This threaded sleeve joins the inlet piece of a 517 bar grease valve to its body and clamps the valve's seat. Take the inlet piece's 15.5 mm shoulder as zero, with heights toward the body. The inlet piece enters with an O-ring, 10 x 1.5, on a 10.4 mm neck from 0 to 2, then an M12 x 1 thread up to 20. The body's end face is at 7; it is tapped M18 x 1.5 to 30.5, with a 16.5 mm bore beyond. A copper ring, 16 mm outside and 12.2 mm inside, must be pressed at height 34 with 18 kN, to stay shut at 775 bar proof pressure. Between 26 and 33 a square valve, 10.8 mm over its rounded corners, slides and needs guiding. Pressure tries to push the inlet piece out with 6.7 kN. Make 10,000 a year for wet, dirty use.

18 kN on an M18 thread takes about 0.2 × 18 × 18 = 65 Nm, so the outside end is a 20 mm hexagon, 6 mm long. It stops 1 mm short of the body, and all the force reaches the copper.

Grease creeps down the inner thread to the O-ring, so the whole sleeve is a pressure wall. It is thinnest at the outer thread's relief, 15.6 mm outside and 12 mm inside. At proof pressure the hoop stress there is 77.6 × (15.6² + 12²)/(15.6² − 12²) = 302 MPa. That calls for quenched and tempered 42CrMo4, turned from hexagon bar, zinc plated and baked.

A 12.8 mm recess squeezes the O-ring by 20%, and its chamfered mouth leads the ring in. The 11 mm bore above the inner thread guides the valve with 0.2 mm of play. The nose is 16.2 mm, to enter the plain bore.

The part in CadQuery (millimetres):

```python
"""Bushing."""

import math
import cadquery as cq

M18 = (18, 1.5)
M12 = (12, 1)
RELIEF_W, RELIEF_DEEP = 2, 0.8  # thread relief, in pitches
BUSHING_AF, BUSHING_HEX, BUSHING_L = 20, 6, 34
BUSHING_NOSE_D, BUSHING_NOSE, RECESS_D, RECESS, INLET_TAP_DEPTH = 16.2, 28, 12.8, 2.5, 21


def core(thread):
    return thread[0] - thread[1]


def corners(across_flats):
    """A round size just over the corners of a hexagon."""
    return math.ceil(across_flats / math.cos(math.radians(30)) + 0.1)


BUSHING_OUT = [(BUSHING_AF - 1, 0), (corners(BUSHING_AF), 2), (corners(BUSHING_AF), BUSHING_HEX - 1), (BUSHING_AF, BUSHING_HEX), (M18[0], BUSHING_HEX),
               (M18[0], BUSHING_NOSE - 0.9), (BUSHING_NOSE_D, BUSHING_NOSE), (BUSHING_NOSE_D, BUSHING_L - 0.2), (BUSHING_NOSE_D - 0.4, BUSHING_L)]
BUSHING_IN = [(RECESS_D + 0.8, 0), (RECESS_D, 0.7), (RECESS_D, RECESS), (M12[0], RECESS), (M12[0], INLET_TAP_DEPTH), (core(M12), INLET_TAP_DEPTH),
              (core(M12), BUSHING_L - 0.5), (core(M12) + 1, BUSHING_L)]


def turn(outline):
    """Revolves a turned outline about z."""
    points = [(0, outline[0][1]), *[(d / 2, z) for d, z in outline], (0, outline[-1][1])]
    return cq.Workplane("XZ").polyline(points).close().revolve(360, (0, 0, 0), (0, 1, 0))


def flat_bar(across_flats, length):
    """A length of hexagon bar with a corner toward x."""
    return cq.Workplane("XY").polygon(6, across_flats / math.cos(math.radians(30))).extrude(length)


def groove(d, deep, z, width):
    return cq.Workplane("XY", origin=(0, 0, z)).circle(d / 2 + 0.1).circle(d / 2 - deep).extrude(width)


def relief(thread, shoulder, side):
    """A thread's relief groove, above (1) or below (-1) its shoulder."""
    return groove(thread[0], RELIEF_DEEP * thread[1], shoulder, side * RELIEF_W * thread[1])


result = (
    flat_bar(BUSHING_AF, BUSHING_L)
    .intersect(turn(BUSHING_OUT))
    .cut(relief(M18, BUSHING_HEX, 1))
    .cut(turn(BUSHING_IN))
)
```
